A drone's 5 L pesticide tank, moulded in HDPE with a 3 mm wall, drains through a 22 mm hole in its flat floor. This part gives that hole a thread for a bought outlet elbow with an M16 x 1.5 stud, 12 mm long, which seals on a flat gasket of 23 mm outside diameter and 2 mm thickness, squeezed to 1.6 mm, and whose strainer, 12 mm in diameter, passes up into the tank. Below the floor, a pump bracket begins 23 mm from the hole's centre. The joint to the tank must never leak, although the suction hose tugs at the elbow; 300 a year.

A 3 mm plastic wall can't hold an M16 thread, and a separate nut would need another seal. So I turn a boss from HDPE, the tank's own material, and spin-weld it on. The weld makes it one piece with the tank and leaves no gasket between the two to age in pesticide.

A 21.9 mm spigot centres it in the 22 mm hole. It is 2.5 mm long before welding, to end level with the tank's inner floor and not dam the last of the liquid. Its tip is chamfered to find the hole. Spin-welding melts away about 0.5 mm of height, so a spigot as long as the wall is thick, 3 mm, would end about 0.5 mm above the inner floor. For the same reason the flange is 12.5 mm long before welding; the weld brings the two to 3 and 12 mm.

The flange is 28 mm across, which gives a weld ring 3 mm wide round the hole and stays 9 mm clear of the pump bracket. It stands 12 mm below the floor. With the gasket in place, about 10 mm of the stud engages. The flat lower face fully supports the 23 mm gasket.

The part in CadQuery (millimetres):

```python
"""Outlet boss."""

import cadquery as cq

LEAD_IN = 0.5
TANK_WALL = 3
OUTLET_HOLE = 22
BOSS_D = 28
BOSS_L = 12
BOSS_THREAD = 16
WELD_MELT = 0.5  # height lost in spin-welding; z = 0 is the underside of the tank's floor


def turned(*points):
    """A body of revolution about z through (radius, z) points."""
    return cq.Workplane("XZ").polyline(points).close().revolve(360, (0, 0), (0, 1))


r = OUTLET_HOLE / 2 - 0.05

result = turned(
    (BOSS_THREAD / 2, -BOSS_L),
    (BOSS_D / 2, -BOSS_L),
    (BOSS_D / 2, WELD_MELT),
    (r, WELD_MELT),
    (r, TANK_WALL - LEAD_IN),
    (r - LEAD_IN, TANK_WALL),
    (BOSS_THREAD / 2, TANK_WALL),
)
```
